Design the closing member of a 2-inch butterfly valve, which turns 90° in water at up to 13.8 bar and 80 °C and is made 3,000 times a year. Its seat, centred on the same point, has a rubber waterway 54 mm across with two flats 48 mm apart, the rubber being 3.5 mm thick on a stiff core and sealing well at 15 to 25 percent squeeze; pipes of 52 mm bore begin 21 mm to each side. A 12.66 mm stem crosses the waterway through the middle of both flats, brings up to 24 N m and takes the 3.2 kN of water load, and it must come apart from the disc when the seat is renewed.

A spherical rim has no corner that digs deeper as the disc turns into the seat. At 55.4 mm across it sinks 0.7 mm into the rubber when shut, or 20 percent. Midway between the flats this squeeze builds up from nothing over the last 15°. The rim's rounded edge touches first; its 1.5 mm arc is centred 26.2 mm from the axis and 0.75 mm off the disc's middle plane, and 26.2 × cos 15° + 0.75 × sin 15° + 1.5 = 27 mm, the radius of the waterway. The ends are flat and 49.4 mm apart, so they press equally hard on the seat's flats at every angle.

When open, the disc enters the pipes, but at their mouths it reaches only √(27.7² − 21²) = 18 mm from the axis, against 26 mm of pipe radius.

The disc is sand-cast ductile iron, nickel plated against the water. It is 7 mm thick, thinning to 4.5 mm at the rim, whose edges are rounded to 1.5 mm so that they ride onto the rubber without cutting it.

A 21 mm hub leaves 4.1 mm of wall round the 12.7 mm stem bore. A 4.98 mm cross hole, 4 mm off centre, takes a 5 mm press-fit pin. It is ground through hub and stem together, so the three lengths line up.

The part in FreeCAD (millimetres):

```python
"""Disc."""

import math
import FreeCAD as App
import Part
from FreeCAD import Vector

STOCK = 2  # on faces that are machined
FILLET_R = 3
SEAT_D = 76
BORE = 54
BORE_FLATS = 48
SQUEEZE = 0.7  # of the disc into the rubber
DISC_R = BORE / 2 + SQUEEZE
DISC_H = BORE_FLATS + 2 * SQUEEZE
DISC_T, DISC_RIM_T, DISC_BEVEL, DISC_EDGE_R = 7, 4.5, 5, 1.5
DISC_HUB_D = 21
DISC_PIN_D = 5
DISC_PIN_Z = 4
DISC_PIN_SEAT = DISC_PIN_D - 0.02
STEM_D = 12.7

ORIGIN = Vector(0, 0, 0)
X_AXIS, Y_AXIS, Z_AXIS = Vector(1, 0, 0), Vector(0, 1, 0), Vector(0, 0, 1)


def at(radius, y):
    """A point of a profile that is turned about the Y axis."""
    return Vector(0, y, radius)


def slab(height):
    """A block as wide as the seat, centred on the origin."""
    return Part.makeBox(SEAT_D, SEAT_D, height, Vector(-SEAT_D / 2, -SEAT_D / 2, -height / 2))


def joins_hub(edge):
    """Whether an edge lies where the disc meets the side of the hub."""
    mid = edge.valueAt((edge.FirstParameter + edge.LastParameter) / 2)
    return abs(math.hypot(mid.x, mid.y) - DISC_HUB_D / 2) < 0.01 and abs(mid.y) < DISC_RIM_T


def disc_casting():
    edge, end = DISC_R + STOCK, DISC_H / 2 + STOCK
    profile = Part.makePolygon([
        at(0, -DISC_T / 2), at(DISC_R - DISC_BEVEL, -DISC_T / 2),
        at(DISC_R - 1, -DISC_RIM_T / 2), at(2 * edge, -DISC_RIM_T / 2),
        at(2 * edge, DISC_RIM_T / 2), at(DISC_R - 1, DISC_RIM_T / 2),
        at(DISC_R - DISC_BEVEL, DISC_T / 2), at(0, DISC_T / 2),
        at(0, -DISC_T / 2),
    ])
    disc = Part.Face(profile).revolve(ORIGIN, Y_AXIS, 360)
    bends = [e for e in disc.Edges if isinstance(e.Curve, Part.Circle) and e.Curve.Radius < edge]
    disc = disc.makeFillet(FILLET_R, bends)

    hub = Part.makeCylinder(DISC_HUB_D / 2, 3 * edge, Vector(0, 0, -1.5 * edge), Z_AXIS)
    body = disc.fuse(hub).common(slab(2 * end)).removeSplitter()
    return body.makeFillet(FILLET_R, [e for e in body.Edges if joins_hub(e)])


# both edges of the rim are rounded, to ride onto the rubber
rim_x, rim_y = DISC_R - DISC_EDGE_R, DISC_RIM_T / 2 - DISC_EDGE_R
arc = Part.Arc(
    at(rim_x + DISC_EDGE_R, rim_y),
    at(rim_x + DISC_EDGE_R * math.sqrt(0.5), rim_y + DISC_EDGE_R * math.sqrt(0.5)),
    at(rim_x, rim_y + DISC_EDGE_R),
).toShape()
lines = Part.makePolygon([
    at(rim_x, rim_y + DISC_EDGE_R),
    at(rim_x, rim_y + DISC_HUB_D),
    at(rim_x + DISC_HUB_D, rim_y + DISC_HUB_D),
    at(rim_x + DISC_HUB_D, rim_y),
    at(rim_x + DISC_EDGE_R, rim_y),
])
rounding = Part.Face(Part.Wire([arc] + lines.Edges)).revolve(ORIGIN, Y_AXIS, 360)

stem_hole = Part.makeCylinder(STEM_D / 2, 2 * DISC_H, Vector(0, 0, -DISC_H), Z_AXIS)
pin_hole = Part.makeCylinder(
    DISC_PIN_SEAT / 2, 2 * DISC_HUB_D, Vector(0, -DISC_HUB_D, DISC_PIN_Z), Y_AXIS
)

ball = Part.makeSphere(DISC_R)
ball.rotate(ORIGIN, Z_AXIS, 90)

result = (
    disc_casting()
    .common(ball)
    .common(slab(DISC_H))
    .cut(rounding)
    .cut(rounding.mirror(ORIGIN, Y_AXIS))
    .cut(stem_hole)
    .cut(pin_hole)
    .removeSplitter()
)
Part.show(result)
```
